Two arms of a folding quadcopter need a firm end to their swing, both open and folded, and the plates above and below them must be held 7 mm apart. One part between the arms does both jobs.

Take the point midway between the two pivots as datum, with x toward the tail. The pivots are at y ±22 mm. Each arm's root is 6 mm thick, with a 0.5 mm shim above and below it, and 16 mm wide with flat sides that run from 13 mm inboard of its pivot to 13 mm outboard. Open, the arms point outward at 46.5° from the tail direction; folded, they point straight to the tail.

A rotor's reaction can turn an arm against the stop with 0.55 N m. Both plates can be drilled to suit the part, which must not shift when an arm is knocked. We build 500 aircraft a year.

The stops should be faces, since a pin would load the arm along a single line. I make a six-sided block whose two slanted flanks meet the open roots and whose two parallel sides, 28 mm apart, meet the folded ones. Each face is about 9.5 mm long before its corners are rounded.

Its middle is some 8 mm from the pivot, so 0.55 N m gives about 67 N, or little over 1 MPa on the face. Phenolic laminate bears that easily, is light and doesn't scar the arms. The block's thickness sets the gap between the plates, which an arm and its two shims fill exactly. Sheet as bought can be some 0.4 mm out, enough to pinch the arms or let them rattle, so the block is routed from 8 mm sheet faced down to 7 ±0.05 mm.

Two 3.4 mm holes at x 5, y ±7.5 take M3 screws right through. Those holes have play, so a 3 mm dowel sits tightly in a 2.97 mm hole between them and fixes the position, but not the angle. With that dowel alone, a hard knock on one arm can overcome the screws' grip and turn the block about the dowel by their 0.2 mm of play at 7.5 mm, or 1.5°. So a second such dowel sits in another 2.97 mm hole at x 9.5, y 10, 11 mm from the first. I ask the plates' designer for a 3.03 mm hole for the first dowel in both plates and, for the second, a slot 3.03 mm wide and 3.3 mm long that points at the first, so that a small error in their spacing doesn't keep the parts from going together. The dowels' play of 0.015 mm to each side then lets the block turn by less than 0.2°. Corners are rounded to 1 mm.

The part in OpenSCAD (millimetres):

```openscad
// Rear stop block.

$fn = 96;
eps = 0.01;

SIDES = [1, -1];
SHIM_T = 0.5;
ARM_T = 6;
ROOT_GAP = ARM_T + 2 * SHIM_T;
M3_CLEAR = 3.4;
PIVOT_Y = 22;
REAR_ANGLE = 46.5;
REAR_FOLD = REAR_ANGLE;
ROOT_W = 16;
ROOT_TAIL = 13;
REAR_BLOCK_END = 13;
REAR_BLOCK_SCREW = [5, 7.5];
BLOCK_R = 1;
DOWEL_D = 3;
DOWEL_FIT = 0.03;
SECOND_DOWEL = [9.5, 10];  // keeps the block from turning about the first

module rounded(points, radius) {
    offset(r = radius) offset(delta = -radius) polygon(points);
}

module symmetric(half, radius) {
    rounded(concat(
        [for (p = half) [p[0], -p[1]]],
        [for (i = [len(half) - 1 : -1 : 0]) half[i]]
    ), radius);
}

module hole(d) {
    translate([0, 0, -eps]) cylinder(d = d, h = ROOT_GAP + 2 * eps);
}

fold = REAR_FOLD;
end = REAR_BLOCK_END;
screw = REAR_BLOCK_SCREW;

half = ROOT_W / 2;
flank = [
    half * sin(fold) - ROOT_TAIL * cos(fold),
    PIVOT_Y - ROOT_TAIL * sin(fold) - half * cos(fold)
];

module block() {
    difference() {
        linear_extrude(ROOT_GAP)
            symmetric([
                flank,
                [half * tan(fold / 2), PIVOT_Y - half],
                [end, PIVOT_Y - half]
            ], BLOCK_R);
        for (s = SIDES)
            translate([screw[0], s * screw[1], 0]) hole(M3_CLEAR);
        for (p = [[screw[0], 0], SECOND_DOWEL])
            translate([p[0], p[1], 0]) hole(DOWEL_D - DOWEL_FIT);
    }
}

block();
```
